Turning this part by hand closes a microphone clamp. Datum: stem axis, z plus toward the microphone; the user reaches it from behind.

It screws into an ABS barrel, bore radius 20.8, outer radius 23.2, ending at z −42.5. The barrel has a right-hand thread of two starts, 2.5 mm pitch, with ridges 1.1 mm high that go round once just inside its end. With the clamp slack, this part's front face lies at z −32 against four nylon fins, which start at radius 15.5. From there it must advance 7.3 mm and then stop on the barrel, and retreat 0.9 mm. An extra turn backward must not drop it.

The jaws inside it reach radius 16.6 at their widest, and a 21 mm cable plug must pass. Hand torque is 1 N·m, at worst 3. It must not creep loose. Keep it within 66 mm across, hidden behind the housing. 50,000 a year.

The thread and front face rub on ABS and nylon under load, so I choose acetal, which slides well on both. It is moulded, with two slides for the thread, which is flatted at their seam so that flash there cannot bind.

A lead of 5 mm at about 20 mm radius rises only 2.3 degrees, far below the friction angle, so the fins cannot turn it back. The ridges run three turns, which keeps it engaged for 1 1/4 turns past its working range. They stand 1.1 mm on a root of radius 19.5, so they overlap the barrel's by 0.9 mm.

The bore is 33.5 mm at the front: it clears the jaws by 0.15 mm a side and lets the plug through. The front face, from radius 16.75 to 19.5, pushes the fins.

A flange at z −49.8 meets the barrel after 7.3 mm. Behind it is a grip 6.5 mm long overall, 48 mm across, with 36 ribs.

The model, in FreeCAD:

```python
"""Clamp ring."""

import FreeCAD as App
import Part
from FreeCAD import Vector
import math

SNUG = 0.15
ROOT_FILLET = 0.6  # in hidden inside corners
BASE_HOLE_R = 21
BORE, BORE_WIDE, BORE_SHUT = 25.4, 26.2, 18.6
COLLET_WALL = 1.8
PAD_T = 1.7
FIN_BACK = -32
RAMP_ANGLE = 25
BARREL_END = -42.5
PITCH, STARTS, RIDGE_H, RIDGE_BASE, RIDGE_CREST, RIDGE_PLAY = 2.5, 2, 1.1, 1.35, 0.9, 0.2  # it rises 2 degrees, and locks itself
RIDGE_TURNS = 3  # on the ring: it stays in its thread for 1 1/4 turns past the collet's widest bore
GRIP_R, GRIP_L, GRIP_WALL, GRIP_RIBS = 23.2, 6.5, 1.8, 36
BARREL_R = BASE_HOLE_R - 0.2  # its bore at the thread
RIDGE_AT = BARREL_END + 0.9  # where the barrel's thread starts
LEAD = STARTS * PITCH
RING_TRAVEL = round((BORE - BORE_SHUT) / 2 / math.tan(math.radians(RAMP_ANGLE)), 1)
GRIP_FACE = BARREL_END - RING_TRAVEL  # it stops against the barrel when the collet is shut


def ridges(root, way, start, turns):
    """The clamp's right-hand thread, rising from z = start; it stands outward (1) or inward (-1) on that radius."""
    half = [(-way * 0.3, RIDGE_BASE / 2 + 0.06), (way * RIDGE_H, RIDGE_CREST / 2)]
    outline = half + [(r, -z) for r, z in half[::-1]]
    profile = Part.makePolygon([Vector(root + r, 0, z) for r, z in outline + outline[:1]])
    helix = Part.Wire(Part.makeHelix(LEAD, turns * LEAD, root).Edges)
    ridge = helix.makePipeShell([profile], True, True)
    ridge.translate(Vector(0, 0, start))
    return [ridge.rotated(Vector(0, 0, 0), Vector(0, 0, 1), k * 360 / STARTS) for k in range(STARTS)]


# It screws into the cage's barrel, and its face pushes the jaws' fins
bore, root, rim = BORE_WIDE / 2 + COLLET_WALL + PAD_T + SNUG, BARREL_R - RIDGE_H - RIDGE_PLAY, GRIP_R + 0.9
plate, back = GRIP_FACE - GRIP_WALL, GRIP_FACE - GRIP_L
section = [
    (bore, FIN_BACK), (root - GRIP_WALL, plate), (GRIP_R - GRIP_WALL, plate), (GRIP_R - GRIP_WALL + 0.1, back), (GRIP_R - 0.1, back),
    (GRIP_R, plate), (rim, plate), (rim, GRIP_FACE), (root, GRIP_FACE), (root, FIN_BACK),
]
inside = GRIP_R - 1
face = Part.Face(Part.makePolygon([Vector(r, 0, z) for r, z in section + section[:1]]))
ring = face.revolve(Vector(0, 0, 0), Vector(0, 0, 1), 360)
corners = [
    e for e in ring.Edges
    if e.BoundBox.ZMin > plate - 0.1 and e.BoundBox.ZMax < plate + 0.1 and e.BoundBox.XMax < inside
]
ring = ring.makeFillet(ROOT_FILLET, corners)
for ridge in ridges(root, 1, RIDGE_AT - 2.5 * PITCH, RIDGE_TURNS):
    ring = ring.fuse(ridge)

# the thread is flatted along the mould's seam
flats = [
    Part.makeBox(10, 2 * rim, FIN_BACK - GRIP_FACE, Vector(x, -rim, GRIP_FACE))
    for x in (root - 0.1, -(root - 0.1) - 10)
]
for flat in flats:
    ring = ring.cut(flat)

rib_l = plate - back - 0.5
# each rib's seam faces the axis, buried in the grip's wall
rib = Part.makeCone(0.9, 1.1, rib_l, Vector(-(GRIP_R - 0.3), 0, plate - rib_l))
ribs = [
    rib.rotated(Vector(0, 0, 0), Vector(0, 0, 1), (k + 0.5) * 360 / GRIP_RIBS)
    for k in range(GRIP_RIBS)
]

result = ring.multiFuse(ribs).removeSplitter()
Part.show(result)
```
